Opposite its reducer, a robot's wrist turns in a ball bearing of 30 × 42 × 7 mm, and this part carries the bearing's inner ring from the fixed fork. With z along the wrist axis, the bearing lies in the wrist from z = 28 to 35; the fork's cheek has a 33 mm H7 bore from z = 37 to a seat at z = 44, 51 mm across, with four M3 threads on a 41 mm circle. The radial load reaches about 1 kN, the reducer alone fixes the wrist along z, motor leads need a clear way of at least 22 mm through the middle, and 1,500 are needed a year.

Leads through the middle and a 30 mm bearing outside leave only a thin tube, so I turn it from C45 steel. The bore is 25 mm, which leaves a 2.5 mm wall under the bearing. The load acts 5.5 mm from the cheek, so 1 kN bends the tube with 5.5 N m, about 4 MPa.

The pilot is 32.96 mm and slips into the H7 bore. The journal is 29.98 mm, so the inner ring slides on. The shoulder stops at z = 35.5, 0.5 mm short of the ring. The bearing can then float, and doesn't fight the reducer.

A flange 48 mm across and 3 mm thick lies on the seat with four M3 screws. The bore has a 2 mm chamfer at the flange, where the leads turn over the edge. All of it is round but for the four holes, and blackening with oil in it keeps rust off.

CAD program (FreeCAD, mm):

```python
"""The wrist's hollow pivot. z = 0 is the flange's underside, on the cheek's seat: z = 44 in the brief."""

import math
import FreeCAD as App
import Part
from FreeCAD import Vector


def polar(r, angle):
    return r * math.cos(math.radians(angle)), r * math.sin(math.radians(angle))


def ring(d, count, first=0):
    return [polar(d / 2, first + 360 * k / count) for k in range(count)]


LEAD_IN = 0.5
SLIP, SLIDE = 0.04, 0.02  # off a pilot's diameter, and off a bearing's journal
FLOAT = 0.5  # end play of a support bearing; the reducer opposite locates the link
CLEAR = {3: 3.4, 4: 4.5, 5: 5.5, 6: 6.6, 8: 9, 10: 11}

# J5 pivot, for a 6806 bearing
journal_d, width = 30, 7
bore, pilot_d = 25, 33
flange, thick = 48, 3
bolt_m, bolts_at = 3, ring(41, 4, 45)
hub, seat = 35, 44


def spun(profile):
    """The solid that a profile in the XZ plane sweeps about Z."""
    face = Part.Face(Part.makePolygon(profile + profile[:1]))
    return face.revolve(Vector(0, 0, 0), Vector(0, 0, 1), 360)


def broken(profile, size=LEAD_IN):
    """A profile with a chamfer on each square outside corner."""
    out = []
    for before, corner, after in zip(profile[-1:] + profile, profile, profile[1:] + profile[:1]):
        a, b = (corner - before).normalize(), (after - corner).normalize()
        square = b.cross(a).y > 0.99
        out += [corner - a * size, corner + b * size] if square else [corner]
    return out


shoulder, pilot = hub + FLOAT - seat, (pilot_d - SLIP) / 2
end, journal = hub - seat - width, (journal_d - SLIDE) / 2

# the profile runs anticlockwise in (radius, z)
profile = [Vector(r, 0, z) for r, z in [
    (bore / 2, end), (journal, end), (journal, shoulder), (pilot, shoulder), (pilot, 0), (flange / 2, 0),
    (flange / 2, thick), (bore / 2 + 2, thick), (bore / 2, thick - 2)]]
piece = spun(broken(profile))

# bolt holes
holes = [Part.makeCylinder(CLEAR[bolt_m] / 2, thick + 1.5, Vector(x, y, -0.5)) for x, y in bolts_at]

result = piece.cut(holes)
Part.show(result)
```
